Each aileron of a survey drone turns on four small pinned hinges. Their front shanks pass through a thin plywood spar, which is too thin to hold them alone. A small anchor is wanted for each, on the spar's front face.
- Shank: barbed nylon, 3 mm across, reaching 17 mm forward of the hinge line, to be glued in.
- Spar: its front face is 7 mm ahead of the hinge line.
- Upper wing skin: its inside is about 3 mm above the hinge line at the spar, and rises to about 5 mm some 18 mm ahead of the line.
- Worst pull on one hinge: about 52 N, if the servo stalls.
- The same part should fit all four stations on both wings.
- Eight per aircraft, 1,200 a year.

What the shank lacks is glue length, since the spar is only a thin sheet. This block adds 10 mm of it: 52 N over π × 3 × 10 mm is about 0.6 MPa. Glue holds smooth nylon poorly, so the shank is sanded first, and its barbs key into the glue.

It is a wedge of sintered PA12, 14 mm wide and 11 long. The flat back is glued to the spar. The sloping top is glued to the upper skin, so the pull goes into both. The underside lies 5 mm below the hinge line, which leaves 3.3 mm of nylon under the 3.4 mm hole. A 3.1 mm hole would have only 0.05 mm to spare round the shank, and sintering can leave a hole 0.3 mm too small. At 3.4 mm there is 0.2 mm all round, so even a tight hole takes the shank without drilling. Thickened epoxy fills the gap.

The top follows the lowest skin line found at any of the four stations. Elsewhere glue fills the small difference. The block is also symmetrical about its hole, so one part number serves left and right. Many fit in one build, and 1,200 a year needs no mould.

The part in CadQuery (millimetres):

```python
"""Wing hinge block."""

from math import sqrt
import cadquery as cq

BOND = 0.16  # glue line
SEAM = BOND / 2  # half a glue line, left at the spar and at the skin
SKIN = 1
HINGE_BLOCK = (14, 11, 5)  # width, length, depth under the hinge line
WEB_T = 4
WEB_BACK = 3
HINGE_SUNK = 3
HINGE_D = 3
HINGE_L = 17


def foil_point(part, side, chord, camber, thick, out=0):
    """y and z on a NACA four-digit section at that part of its chord, out beyond the inside of the skin."""
    def spot(u):
        t = u * u
        mean = camber * (1 - ((t - 0.4) / (0.4 if t < 0.4 else 0.6)) ** 2)
        half = 5 * thick * (0.2969 * u - 0.126 * t - 0.3516 * t ** 2 + 0.2843 * t ** 3 - 0.1036 * t ** 4)
        return cq.Vector(t * chord, (mean + side * half) * chord + side * SEAM * t)
    here = spot(sqrt(part))
    along = (spot(sqrt(part) + 1e-4) - spot(sqrt(part) - 1e-4)).normalized()
    return here.x - side * along.y * out, here.y + side * along.x * out


class Panel:
    """A straight-tapered left wing or tail panel: x runs out along it from the leading edge of its root."""

    def __init__(self, span, root, tip, sweep, camber, thick, hinge, hinges):
        self.span, self.root, self.tip, self.sweep, self.camber, self.thick = span, root, tip, sweep, camber, thick
        self.hinge, self.hinges = hinge, hinges

    def chord(self, x):
        return self.root + (self.tip - self.root) * x / self.span

    def nose(self, x):
        return cq.Vector(x, self.sweep * x / self.span, 0)

    def spot(self, x, part, side, out=0):
        return self.nose(x) + cq.Vector(0, *foil_point(part, side, self.chord(x), self.camber, self.thick, out))

    def part_at(self, x, y):
        return (y - self.nose(x).y) / self.chord(x)

    def hinge_at(self, x):
        """On the hinge line: x along it, y along the top of the control surface at neutral."""
        top = self.spot(x, self.hinge, 1, SKIN)
        along = self.spot(x + 1, self.hinge, 1, SKIN) - top
        normal = along.cross(self.spot(x, 1, 1, SKIN) - top).normalized()
        return cq.Plane(top - normal * HINGE_SUNK, along, normal)

    def level_at(self, x):
        """The same place, with y in the panel's own plane."""
        hinge = self.hinge_at(x)
        along = hinge.xDir
        return cq.Plane(hinge.origin, along, along.cross(cq.Vector(0, 0, 1).cross(along)))


WING = Panel(span=1718, root=355, tip=173, sweep=148, camber=0.03, thick=0.115,
             hinge=0.78, hinges=(930, 1180, 1400, 1620))
panel = WING

# Bonded to the front of the rear spar and to the upper skin; a hinge's shank is potted in it
(wide, long, deep), back = HINGE_BLOCK, -WEB_BACK - WEB_T - SEAM


def under_skin(y):
    heights = []
    for x in panel.hinges:
        at = panel.level_at(x)
        for side in (1, -1):
            p = at.toWorldCoords((side * wide / 2, y, 0))
            heights.append(at.toLocalCoords(panel.spot(p.x, panel.part_at(p.x, p.y), 1, -SEAM)).z)
    return y, min(heights)


block = (
    cq.Workplane("YZ")
    .polyline([(back - long, -deep), (back, -deep), under_skin(back), under_skin(back - long)])
    .close()
    .extrude(wide / 2, both=True)
)
shank = cq.Workplane("XZ").circle((HINGE_D + 0.4) / 2).extrude(2 * HINGE_L)  # takes the shank even if sintered 0.3 small

result = block.cut(shank)
```
